One port on a vacuum vessel has to serve two devices: nitrogen that flows in to warm the vessel, and a burst disc that protects it. This head closes the port and carries both. It must come off for cleaning. 1,200 a year.

From the port's face, which is 42 mm across: a 21 mm bore goes 12 mm deep, then 14 mm on to the vessel. Round its mouth is an O-ring seat, 27.6 mm wide and 1.9 deep, for a 21 x 2.5 ring. Four M3 threads lie on a 35 mm circle.

The nitrogen goes down a 6.35 mm steel tube, to be fixed leak-tight in the head. It arrives through an R1/8 male elbow from the side, midway between two screws and 15 mm above the face. The burst disc holder has an R3/8 male thread, 11 mm bore, and opens at 0.8 bar. Its way to the vessel must be no narrower than that bore and mustn't run through the tube.

The two gas ways have to stay apart inside one small body. I turn it from 304L bar, which welds to the tube and suits high vacuum.

A 20.9 mm spigot, 5 mm long, centres the head and backs the O-ring. The 42 mm flange is 5 mm thick, with four 3.4 mm holes. Above it the body is 26 mm, which clears the screw heads.

The tube sits in a 6.4 mm socket. A 4.5 mm passage leads on to the R1/8 port and ends blind at 17 mm above the face. The burst disc screws into the top, over a shallow chamber. From there four 5.5 mm holes run down beside the tube, 95 mm² together, the same as the holder's bore. They lie at least 90 degrees round from the nitrogen port, so neither drilling meets the other.

The four holes reach 19 mm across, so the chamber is undercut to 19.5 mm across and 3 mm high from its floor. Left at the thread's drill size, 15.3 mm, its wall would cover part of their mouths: about 68 mm² would stay open, not 95. The undercut leaves 7.6 mm of the R3/8 thread, and the holder takes 6.4 mm.

The part in CadQuery (millimetres):

```python
"""Purge head. z counts from the vessel's axis, outward along the port, whose face lies at 169."""

import cadquery as cq

PIPE_8, PIPE_38 = 9.73, 16.66  # R1/8 and R3/8 pipe threads, which taper and seal on PTFE tape: drawn parallel
PITCH = {PIPE_8: 0.907}

PURGE_FACE = 169
ELBOW_AT = 184
START = PURGE_FACE - 5
TOP = PURGE_FACE + 32

body = (
    cq.Workplane("XY", origin=(0, 0, START)).circle(20.9 / 2).extrude(5)
    .union(cq.Workplane("XY", origin=(0, 0, PURGE_FACE)).circle(42 / 2).extrude(5))
    .union(cq.Workplane("XY", origin=(0, 0, PURGE_FACE + 5)).circle(26 / 2).extrude(27))
)

# purge tube's seat and bore from below, threaded socket from above;
# the socket runs into a chamber, undercut to clear the mouths of the burst disc's holes
bottom = cq.Workplane("XY", origin=(0, 0, START))
top = cq.Workplane("XY", origin=(0, 0, TOP))
chamber = cq.Workplane("XY", origin=(0, 0, TOP - 10.6))
body = (
    body.cut(bottom.circle(6.4 / 2).extrude(6))
    .cut(bottom.circle(4.5 / 2).extrude(6 + 16))
    .cut(top.circle(PIPE_38 / 2).extrude(-8.5))
    .cut(chamber.circle(19.5 / 2).extrude(3))
)

screws = (
    cq.Workplane("XY", origin=(0, 0, PURGE_FACE))
    .polarArray(35 / 2, 45, 360, 4)
    .circle(3.4 / 2)
    .extrude(5)
)

# a tap drill runs three pitches past its thread
elbow = cq.Workplane("XZ", origin=(0, 13, ELBOW_AT))
body = (
    body.cut(screws)
    .cut(elbow.circle(PIPE_8 / 2).extrude(7))
    .cut(elbow.circle(round(PIPE_8 - PITCH[PIPE_8], 1) / 2).extrude(7 + 3 * PITCH[PIPE_8]))
    .cut(elbow.circle(4 / 2).extrude(12))
)

# the burst disc's own way to the vessel, round the purge tube
burst = bottom.polarArray(6.75, 180, 180, 4).circle(5.5 / 2).extrude(27.5)

result = body.cut(burst)
```
